Couple a servomotor to a reducer in line with it, at two joints of a robot arm. The motor is pushed in from outside, and the coupling has to engage blind.

Datum is the shoulder on the motor's shaft. The shaft is 32 mm across and 50 long, with a 10 mm key and an M10 thread in its end. The reducer's stub has an external spline DIN 5480 45 × 2 × 21 from 61 to 79 mm, followed by a larger shoulder. The stub's tip is bored 20 mm wide and 10 deep. The two shafts can stand 0.07 mm out of line.

Peak torque is 60 N m, reversing, at 3,010 rpm in oil. 2,000 a year.

One end should be fixed and the other should slide, so the sleeve is keyed and clamped on the motor and splined to the reducer. It is turned from 42CrMo4, 54 mm across and 78 long, which leaves 1 mm to the stub's shoulder.

The 32 mm bore is 51 long, 1 more than the shaft, so a washer under the M10 screw clamps the sleeve and not the shaft's end. The washer passes through the splined mouth, and the screw's head finds room in the stub's hollow tip.

The spline is 18 long and engages over 17. With half the flanks bearing, 60 N m gives about 9 MPa. Each flank has 0.09 mm of play for the 0.07 mm offset. The keyway is broached. The spline can't be, since a 45 mm broach won't pass the 32 mm bore behind it, so it is cut on a gear shaper from the open end. A 46 mm recess, 9 long, lets the shaper's cutter run out and takes the chips. The thinnest wall, at that recess, is 4 mm.

The model, in CadQuery:

```python
"""Input sleeve."""

import math
import cadquery as cq

MOTOR_SHAFT = 32
MOTOR_REACH = 58
MOTOR_SHOULDER = 8
SPLINE_ROOT = 40.4
SPLINE_HUB = (41, 45)
SPLINE_PITCH_R = 21
SPLINE_TEETH = 21
SPLINE_TOOTH = 3.6
SPLINE_PLAY = 0.09
SPLINE_LENGTH = 18

SLEEVE_HUB, SLEEVE_ROOM = MOTOR_REACH - MOTOR_SHOULDER + 1, (46, 9)
SLEEVE_SPLINE = SLEEVE_HUB + SLEEVE_ROOM[1]
SLEEVE_LENGTH = SLEEVE_SPLINE + SPLINE_LENGTH
SLEEVE_DIAMETER = 54
SLEEVE_EDGE = 0.8
MAIN_KEYWAY = (10, 19.3)


def spline(tip, play=0):
    """Outline of the spline, a tooth on +x. The 30 degree involute flanks are drawn straight"""
    flank = [(d / 2, SPLINE_TOOTH / 2 + play - (d / 2 - SPLINE_PITCH_R) * math.tan(math.radians(30))) for d in (SPLINE_ROOT, tip)]
    tooth = [(x, s * y) for s in (-1, 1) for x, y in flank[::-s]]
    turns = [2 * math.pi * k / SPLINE_TEETH for k in range(SPLINE_TEETH)]
    return [(x * math.cos(a) - y * math.sin(a), x * math.sin(a) + y * math.cos(a)) for a in turns for x, y in tooth]


# Turned sleeve with its stepped bore
sleeve = (
    cq.Workplane("XY")
    .circle(SLEEVE_DIAMETER / 2)
    .circle(MOTOR_SHAFT / 2)
    .extrude(SLEEVE_LENGTH)
    .cut(cq.Workplane("XY", origin=(0, 0, SLEEVE_HUB)).circle(SPLINE_HUB[0] / 2).extrude(SLEEVE_LENGTH - SLEEVE_HUB))
)

# Both ends of the shaft bore, both outside corners, then the mouth of the spline
sleeve = (
    sleeve.edges(cq.selectors.RadiusNthSelector(0))
    .chamfer(SLEEVE_EDGE)
    .edges(cq.selectors.RadiusNthSelector(-1))
    .chamfer(SLEEVE_EDGE)
    .faces(">Z")
    .edges(cq.selectors.RadiusNthSelector(0))
    .chamfer(SLEEVE_EDGE)
)

room = cq.Workplane("XY", origin=(0, 0, SLEEVE_HUB)).circle(SLEEVE_ROOM[0] / 2).extrude(SLEEVE_ROOM[1])
keyway = cq.Workplane("XY").box(MAIN_KEYWAY[1], MAIN_KEYWAY[0], SLEEVE_HUB, centered=(False, True, False))
teeth = (
    cq.Workplane("XY", origin=(0, 0, SLEEVE_SPLINE))
    .polyline(spline(SPLINE_HUB[1], SPLINE_PLAY))
    .close()
    .extrude(SPLINE_LENGTH)
)

result = sleeve.cut(room).cut(keyway).cut(teeth)
```
